This is the oil-filled lower half of a diaphragm pump. Heights run from its underside, on a 6 mm plate; x points to the second pump.

Below, a cylinder's collar, 41.9 mm across and 3 mm high, stands on the plate and seals against the body. Its 30 mm piston moves 8.1 mL of oil either way from mid-stroke. A transducer's M5 stud comes up at x = 26.5 mm. The plate has four 4.5 mm holes on a 72 mm circle, at 45° to x.

At 12.25 mm lies a film that flexes over 69 mm, under a head with a 79.9 mm flange. An M84 x 1.5 ring, 8 to 20 mm up, pulls the head down. A 2 mm pin at x = -38.9 mm stops both turning.

Oil is bled with the ring on. An M4 x 5 set screw then presses a 3 mm ball onto the bleed port's drilled cone, which shuts it. Proof pressure is 8 bar; solvent may drip. We need 600 a year.

Turned 316L holds the oil pressure and withstands solvent drips. Two chuckings make the round faces and the seal groove; the holes are drilled.

The dome is 69 mm across and 6.2 mm deep. It holds 10.4 mL, against the 8.1 mL that the film moves, so the film doesn't bottom. Oil enters through seven 2 mm holes, small enough for the film to lie across. The rim's groove is 1.2 mm deep and squeezes a 1.5 mm O-ring by 20%. An 80 mm recess centres the head.

Below the neck's thread, a 2.5 mm relief lets the tool run out above the flange. The bleed port enters the neck at 5.5 mm, so its M4 thread stays 0.5 mm below the ring. It leads to the chamber's rim, where air collects during filling.

At 8 bar, oil over the collar lifts the body with 1,385 mm² x 0.8 MPa = 1,110 N, or 280 N for each of four M4 screws.

The part in CadQuery (millimetres):

```python
"""Pump body."""

from math import cos, radians, sin, tan
import cadquery as cq

BODY_TAP = 7.5
COARSE = {2.5: 0.45, 3: 0.5, 4: 0.7, 5: 0.8}
FLANGE_D = 107
FLANGE_T = 2
NECK = 84
NECK_RELIEF = 2.5
NECK_THREAD = 13
NECK_TOP = 15
HEAD_D = 80
HEAD_Z = 12.5
KEY_R = 38.9
KEY_D = 2
KEY_SUNK = 3.5
DISH_D = 69
DISH_FLOOR = 12
DISH_BLEND = 20
FILM = 0.25
OIL_DISH_H = 6.2  # 2 mL of oil stay under the film at home
RIM_GROOVE, GROOVE_W, GROOVE_H = 71.8, 2.1, 1.2  # O-rings 69 x 1.5, stretched 1% so that they stay in
BODY_SCREWS, OIL_PORT_R, OIL_TAP, OIL_HOLE, OIL_HOLES_D = 72, 26.5, 6.2, 2, 8
BLEED_R = 31.5
BLEED_Z = 5.5
BLEED_TAP = 7
BLEED_CORE = 8.1
BLEED_HOLE = 1.5
COLLAR_D = 42
COLLAR_T = 3
FILM_Z = HEAD_Z - FILM


def polar(d, *angles):
    return [(d / 2 * cos(radians(a)), d / 2 * sin(radians(a))) for a in angles]


def rod(d, z0, z1):
    return cq.Workplane("XY", origin=(0, 0, z0)).circle(d / 2).extrude(z1 - z0)


def drilled(body, places, d, depth):
    """A blind hole with its point, down from the given places."""
    drill = (
        cq.Workplane("XZ")
        .polyline([(0, 0), (d / 2, 0), (d / 2, -depth), (0, -depth - d / 2 / tan(radians(59)))])
        .close()
        .revolve(360, (0, 0, 0), (0, 1, 0))
        .val()
    )
    return body.cut(places.eachpoint(lambda loc: drill.moved(loc), True))


def tapped(body, places, d, depth, core_depth=None):
    pitch = COARSE[d]
    body = body.cut(places.circle(d / 2).extrude(-depth, combine=False))
    return drilled(body, places, d - pitch, core_depth or depth + 2 * pitch)


def dish(rim_z, rise):
    """Half of the pumping chamber: a small flat, a dome and a blend into the rim, all tangent."""
    span = (DISH_D - DISH_FLOOR) / 2
    share = 2 * DISH_BLEND * abs(rise) / (span**2 + rise**2)
    foot, knee, edge = (DISH_FLOOR / 2, rim_z + rise), (DISH_D / 2 - share * span, rim_z + share * rise), (DISH_D / 2, rim_z)
    return (
        cq.Workplane("XZ")
        .moveTo(0, rim_z)
        .lineTo(0, rim_z + rise)
        .lineTo(*foot)
        .tangentArcPoint(knee, relative=False)
        .tangentArcPoint(edge, relative=False)
        .close()
        .revolve(360, (0, 0, 0), (0, 1, 0))
    )


OIL_HOLES = [(0, 0), *polar(OIL_HOLES_D, *range(0, 360, 60))]  # small enough for the film to lie on under pressure

top = cq.Workplane("XY", origin=(0, 0, FILM_Z))
bottom = cq.Workplane(cq.Plane(origin=(0, 0, 0), xDir=(1, 0, 0), normal=(0, 0, -1)))
bleed = cq.Workplane("YZ", origin=(NECK / 2, 0, BLEED_Z))  # the oil is filled, bled and topped up here, from the top of its chamber

flange = rod(FLANGE_D, 0, FLANGE_T).faces(">Z").edges().fillet(1.5)
thread = rod(NECK, FLANGE_T + NECK_RELIEF, NECK_THREAD).faces(">Z").edges().chamfer(0.8)  # it ends 2 mm below the neck's top, so that the ring comes off with less lift
rim_groove = top.circle((RIM_GROOVE + GROOVE_W) / 2).circle((RIM_GROOVE - GROOVE_W) / 2).extrude(-GROOVE_H)

body = (
    flange
    .union(rod(NECK - 2, FLANGE_T, NECK_TOP))
    .union(thread)
    .cut(rod(HEAD_D, FILM_Z, NECK_TOP))
    .cut(dish(FILM_Z, -OIL_DISH_H))
    .cut(rim_groove)
    .cut(rod(COLLAR_D, 0, COLLAR_T))
    .cut(cq.Workplane("XY").pushPoints([*OIL_HOLES, (OIL_PORT_R, 0)]).circle(OIL_HOLE / 2).extrude(NECK_TOP))
)

body = tapped(body, bottom.pushPoints(polar(BODY_SCREWS, 45, 135, 225, 315)), 4, BODY_TAP)
body = tapped(body, bottom.pushPoints([(OIL_PORT_R, 0)]), 5, OIL_TAP)
body = drilled(body, top.pushPoints([(-KEY_R, 0)]), KEY_D, KEY_SUNK)
body = drilled(body, top.pushPoints([(BLEED_R, 0)]), BLEED_HOLE, FILM_Z - BLEED_Z + BLEED_HOLE / 2)
body = tapped(body, bleed.pushPoints([(0, 0)]), 4, BLEED_TAP, BLEED_CORE)
body = drilled(body, bleed.pushPoints([(0, 0)]), BLEED_HOLE, NECK / 2 - BLEED_R)

result = body
```
